- What it does: presses a rubber packing round a 6 mm encoder lead where the lead leaves a motor's plastic end cap, and so keeps out dust and splashes.
- Datum: the cap's flat outlet face, on the lead's axis.
- Packing: sits in a 9 mm pocket and stands 0.6 mm proud of the face until squeezed. Its tail, 7.7 mm across, runs out to 7.5 mm from the face and must stay free to bend at its end.
- Cap: two holes, 17 mm apart on either side of the axis, for 2.2 × 9.5 tapping screws; they are 6.6 mm deep.
- Lead: comes finished from the bench, with its packing and plugs. A metal ring, 8.8 mm across, is crimped on its sheath and lies in the pocket behind the packing.
- A pull on the lead arrives here through that ring and the packing.
- The motor's rear end is 7.6 mm from the lead's axis; stay inside it. On the opposite side, 6.4 mm from the axis, the cap steps out 0.17 mm beyond the outlet face; stay short of that step, or the cover won't lie flat.
- Up to about 100 °C. Yearly need: 10,000.

The cover is a small clamp with a collar, moulded in PBT-GF30 V0. The glass fibre keeps it stiff between its two screws.

The plate is 3.5 mm thick, so a 9.5 mm screw enters the cap by 6 mm and stops short of the hole's end. Drawn down flat, the plate pushes the packing's proud 0.6 mm into the pocket, and the rubber closes on the lead. The face sets that squeeze, not the fitter.

The bore starts at 7.7 mm, the tail's own size, and widens to 7.9 mm for draft. It therefore covers the packing's shoulder, which also stops the packing from being pulled out. The 8.8 mm ring behind the packing backs it as it is squeezed, and is too large to follow the lead through the bore. A collar carries the bore on to 5.5 mm from the face. The last 2 mm of the tail stands free and bends with the lead.

The bore is closed all round, and the ring, the packing and the outer plug don't pass it, so the cover can't be added to a finished lead. It comes on the lead instead: the bench threads it on from the inner end, before the packing and the ring, and it then stays captive between the packing and the outer plug. A slot for the 6 mm lead would let the cover go on later, but would leave about a quarter of the packing's shoulder unpressed. A broken cover comes off over the lead's outer end, once the plug there is removed.

The outline is a 5.4 mm wide slot round the screws with a 12.6 mm disc in the middle. It stays 1.3 mm inside the motor's rear end. On the opposite side it clears the cap's step by only 0.1 mm, which is also the screws' play in their 2.4 mm holes, so hold the cover towards the rear end while the screws are driven.

The part in build123d (millimetres):

```python
"""Encoder outlet cover. A closed ring: the bench threads it on the lead before the packing and the stop ring."""

from build123d import *

GLAND_SCREWS = 17
GLAND_PLATE = 3.5
UP = (Align.CENTER, Align.CENTER, Align.MIN)


def gland_face(plane, grow=0):
    """The outline of the encoder lead's outlet: a collar between two screws."""
    with BuildSketch(plane) as section:
        Circle(6.3 + grow)
        SlotCenterToCenter(GLAND_SCREWS, 5.4 + 2 * grow)
    return section.sketch


with BuildPart() as cover:
    extrude(gland_face(Plane.XY), amount=GLAND_PLATE, taper=1)
    Cone(5.6, 5.2, GLAND_PLATE + 2, align=UP)
    Cone(3.85, 3.95, GLAND_PLATE + 2, align=UP, mode=Mode.SUBTRACT)
    with GridLocations(GLAND_SCREWS, 0, 2, 1):
        Hole(2.4 / 2)

result = cover.part
```
